- Purpose: brace an upright plate that carries a rack-and-pinion gearbox, so that the pinion keeps its distance from the rack.
- Datum: the inside corner where the upright meets the flat carriage plate. The upright rises 130 mm from it.
- Two braces share the work, 110 mm apart; 800 pieces a year.
- The pinion is pushed away from its rack with up to 3.9 kN, 290 mm below the carriage plate. That makes 1.1 kNm at the corner, about 0.55 kNm for each brace.
- A round robot foot begins 230 mm from the corner along the carriage plate.
- Two 9 mm holes go through the carriage plate, 49 and 189 mm from the corner, both on the centre line of one brace. They take screws that hold the welded frame on the mill.
- The surroundings are a mill floor with fibre fly and spray. Everything here is welded and painted together.

Stiffness decides this part, since any tilt of the upright changes the gear backlash. A triangle in the plane of the load is the stiffest simple shape.

It runs the upright's full 130 mm height and 190 mm along the carriage plate, which leaves 40 mm to the robot's foot. Cut from 20 mm S235, its section beside the upright is 120 mm high above the clipped corner, with a modulus of 20 × 120² / 6 = 48,000 mm³. At 0.55 kNm the stress is only 11.5 MPa, so it hardly gives.

Both tips end in a 16 mm flat instead of a point. A sharp tip would melt away under the weld, and the flat gives the bead somewhere to turn the corner. The outline is laser-cut and tumbled, and needs no machining, because both joints are fillet welds.

The inside corner is clipped by 10 × 10 mm, because the upright's own fillet weld lies there. With a leg of 7 mm, that weld would hold a square corner 3.5 mm off both plates. The clip clears it by 2 mm, and the brace's beads close the gap against fly and spray.

One brace covers the first of the carriage plate's two clamping holes and ends across the second, so neither can take its screw and the end weld would run into a hole. The carriage plate's designer is asked to move both holes 55 mm sideways, to midway between the braces.

The part in FreeCAD (millimetres):

```python
"""Gusset, drawn lying flat: the inside corner is the origin, the carriage plate runs along -X and the upright rises along +Y."""

import FreeCAD as App
import Part
from FreeCAD import Vector

FRAME_PLATE = 20
GEAR_PLATE = 130
CORNER_CLIP = 10  # clears the upright's own weld

corners = [(-190, 0), (-CORNER_CLIP, 0), (0, CORNER_CLIP), (0, GEAR_PLATE), (-16, GEAR_PLATE), (-190, 16)]
outline = Part.makePolygon([Vector(x, y, 0) for x, y in corners + corners[:1]])
gusset = Part.Face(outline).extrude(Vector(0, 0, FRAME_PLATE))

result = gusset
Part.show(result)
```
